- Pulls a pruner's blade shut, and pushes it open, from inside a pole of 22.6 mm bore.
- Rear end: screws into the M8 × 1 cross hole of a 14 mm pin. Half turns adjust the blade. The pole turns up to 92° each way and takes the rod with it, so the thread must stay free to turn in the pin.
- Front end: 647.5 mm from that pin's centre, on a 6 mm pin that runs parallel to it when the pole is in its middle position. It sits between two 1 mm shims, in a 5.4 mm gap between links, inside a guide window 16.4 mm high.
- On the way it passes a lever channel about 9.2 mm wide.
- Two steadies can be pressed on, 175 and 350 mm behind the front pin. They touch the pole only when the rod bows.
- Pull: 4.2 kN, with 6.3 kN as an overload. Push: 2.1 kN.
- Greased but not sealed. 20,000 a year.

Pushing sets the diameter. Bare, an 8 mm steel bar bows at 1.0 kN over 647 mm. Once it rests on the steadies, its longest free length is 297 mm and it bears 4.7 kN, against the 2.1 kN asked. Eight millimetres also takes the M8 × 1 thread straight on the bar and passes the lever's channel.

I use drawn 42CrMo4, bought already quenched and tempered, then zinc plated. The rear end has 16 mm of thread, of which about 13 mm lies in the pin; the rest is for adjustment.

The front end is flattened hot, then tempered again. It measures 15.7 × 3.2 mm, the same area as the round bar, so the metal only spreads. It fits the guide's window and leaves 0.2 mm of play between shims and links. The eye is the smallest section: 4.2 kN/30.7 mm² = 137 MPa, and 205 MPa at the overload. A 9.6 mm long taper joins the round to the flat.

The model, in FreeCAD:

```python
"""Rod. Threaded at z = 0, and flattened into an eye at the other end. The rear pin's centre is at z = 6."""

import FreeCAD as App
import Part
from FreeCAD import Vector

LEAD_IN = 0.5
ROD_D = 8
ROD_L = 661
ROD_NOSE = 7.5
ROD_FLAT, ROD_FLAT_L, ROD_TAPER_L = (1.96 * ROD_D, 0.4 * ROD_D), 17, 1.2 * ROD_D
PIN_HOLE_D = 6.1

flat_from = ROD_L - ROD_FLAT_L
rod = Part.makeCylinder(ROD_D / 2, flat_from - ROD_TAPER_L)
rod = rod.makeChamfer(LEAD_IN, [e for e in rod.Edges if e.CenterOfMass.z < LEAD_IN])

x, y = ROD_FLAT[0] / 2, ROD_FLAT[1] / 2
flat_outline = Part.makePolygon([
    Vector(-x, -y, flat_from),
    Vector(x, -y, flat_from),
    Vector(x, y, flat_from),
    Vector(-x, y, flat_from),
    Vector(-x, -y, flat_from),
])
flat = Part.Face(flat_outline).extrude(Vector(0, 0, ROD_FLAT_L))

rod_outline = Part.Wire(Part.makeCircle(ROD_D / 2, Vector(0, 0, flat_from - ROD_TAPER_L)))
taper = Part.makeLoft([rod_outline, flat_outline], True)

pin_hole = Part.makeCylinder(
    PIN_HOLE_D / 2, ROD_D, Vector(0, -ROD_D / 2, ROD_L - ROD_NOSE), Vector(0, 1, 0)
)

result = rod.multiFuse([taper, flat]).cut(pin_hole).removeSplitter()
Part.show(result)
```
